A rail-mounted press stands on bogies. This part closes the top of a front bogie and carries two hydraulic jacks that push down on the rail. Datum: the wheel axle, with y forward.

- Two upright side plates, inner faces 152.4 mm apart, run from y = −650 to 650.
- The chassis beam, of the same width, ends between them at y = −450. A buffer plate crosses the front at y = 650, lower down.
- The jacks hang at y = −320 and 320. Each has a 130 mm barrel, four M12 threads on a 72 mm square in its top, and a central oil union of 24 mm that rises through this part.
- Each jack pushes up with 126 kN, and 158 kN at its rated pressure.
- Eight a year.

Each jack pushes upward between two side plates, so the part is a short, wide beam across the gap. I cut it from 25.4 mm S355 plate by plasma, drill the 13.5 mm holes, which are too small for plasma in this thickness, and weld it in along both sides. It is 152.4 wide, to fill the gap, and 1,100 long, from the chassis beam's end to the front of the side plates.

The barrel spreads its 158 kN over 130 of the 152.4 mm span, which gives 3.5 kN m. With 240 mm of plate length counted as carrying, after the central hole, the stress is about 134 MPa. That suits S355, which yields at about 345.

Holes of 13.5 mm on the 72 mm square pass the M12 screws from above. They only hang the jack, since its thrust bears directly on the plate. A 40 mm hole in the middle leaves 8 mm around the oil union, so the pipe can be connected from above.

CAD program (CadQuery, mm):

```python
"""Front bogie top. y = 0 is at the wheel axle; z = 0 is the plate's mid-thickness, 234 mm above the axle."""

import cadquery as cq

INCH = 25.4
T25 = 25.4
CLEAR = {4: 4.5, 5: 5.5, 6: 6.6, 8: 9, 10: 11, 12: 13.5, 16: 17.5, 20: 22, 24: 25}
SIDES = (-1, 1)
SILL_BOX = (6 * INCH, 12 * INCH, 0.5 * INCH)
BOGIE_L = 1300
BOGIE_LAP = 200
RAIL_JACK_AT = 320
RAIL_JACK_BOLTS = [(x, y) for x in (-36, 36) for y in (-36, 36)]

result = (
    cq.Workplane("XY", origin=(0, BOGIE_LAP / 2, -T25 / 2))
    .rect(SILL_BOX[0], BOGIE_L - BOGIE_LAP)
    .extrude(T25)
    .faces(">Z")
    .workplane(origin=(0, 0, T25 / 2))
    .pushPoints([(x, side * RAIL_JACK_AT + y) for side in SIDES for x, y in RAIL_JACK_BOLTS])
    .hole(CLEAR[12])
    .faces(">Z")
    .workplane(origin=(0, 0, T25 / 2))
    .pushPoints([(0, side * RAIL_JACK_AT) for side in SIDES])
    .hole(40)
)
```
